To empty the boiler of an oil diffusion pump without taking the pump down, oil must leave through the floor and turn outward to a drain port at the side. Measured from the underside of the 8 mm boiler plate and from the pump's axis, the plate has a 10.2 mm hole at 99 mm radius, and the port's 14 mm spigot, 4 mm long, points inward 25 mm below the plate with its shoulder at 109 mm radius. The heater clamp reaches out to 87 mm radius, the surrounding skirt starts at 112 mm and a cover lies almost 39 mm down; the joint must hold vacuum with silicone oil at up to 240 °C, in 300 pumps a year.

Oil has to turn a right angle in a 25 mm wide space, so I use a block with two crossing holes instead of a bent tube. It is 20 mm square bar in 304 stainless, 35 mm long below the plate. That leaves 2 mm to the heater clamp and about 2.5 mm from its corners to the skirt.

A 10 mm spigot is turned on top, 8 mm long like the plate is thick. It ends flush with the boiler floor, so no rim holds oil back.

A 7 mm hole runs down from the spigot and stops level with the drain passage, with 6.5 mm of solid metal below it. A 6.5 mm cross hole meets it. The port sits in a 14.2 mm socket, 4 mm deep, and the bar's flat side gives its shoulder a square seat for the weld, with 2.9 mm of metal either side of the socket.

CAD program (FreeCAD, mm):

```python
"""Drain sump.

The origin is on the bar's axis at the boiler plate's underside, 99 mm out from the pump's axis;
x points outward and z up. SEAM_Z (the plate's underside) and DRAIN_Z (the drain passage) are
heights above the pump's foot.
"""

import FreeCAD as App
import Part
from FreeCAD import Vector

GAP = 0.1  # a side, where pieces are welded or brazed
EDGE = 0.5  # the cross hole is this much smaller in diameter than the bore
SEAM_Z = 42
WALL = 4
BOILER_T = 8
DRAIN_Z = 17
PORT_SPIGOT = 14
PORT_BORE = 7
SUMP_W = 20
SUMP_H = 35
SUMP_SPIGOT = 10

SUMP_HOLE = Vector(SUMP_W / 2, 0, DRAIN_Z - SEAM_Z)
INWARD = Vector(-1, 0, 0)

body = Part.makeBox(SUMP_W, SUMP_W, SUMP_H, Vector(-SUMP_W / 2, -SUMP_W / 2, -SUMP_H))
spigot = Part.makeCylinder(SUMP_SPIGOT / 2, BOILER_T)
part = body.fuse(spigot).removeSplitter()

# Blind bore, open at the top of the spigot
depth = SEAM_Z - DRAIN_Z + PORT_BORE / 2
bore = Part.makeCylinder(PORT_BORE / 2, depth + BOILER_T, Vector(0, 0, -depth))

# Counterbored side port, meeting the bore
port = Part.makeCylinder(PORT_BORE / 2 - EDGE / 2, SUMP_W / 2, SUMP_HOLE, INWARD)
counterbore = Part.makeCylinder(PORT_SPIGOT / 2 + GAP, WALL, SUMP_HOLE, INWARD)

result = part.cut(bore).cut(counterbore).cut(port).removeSplitter()
Part.show(result)
```
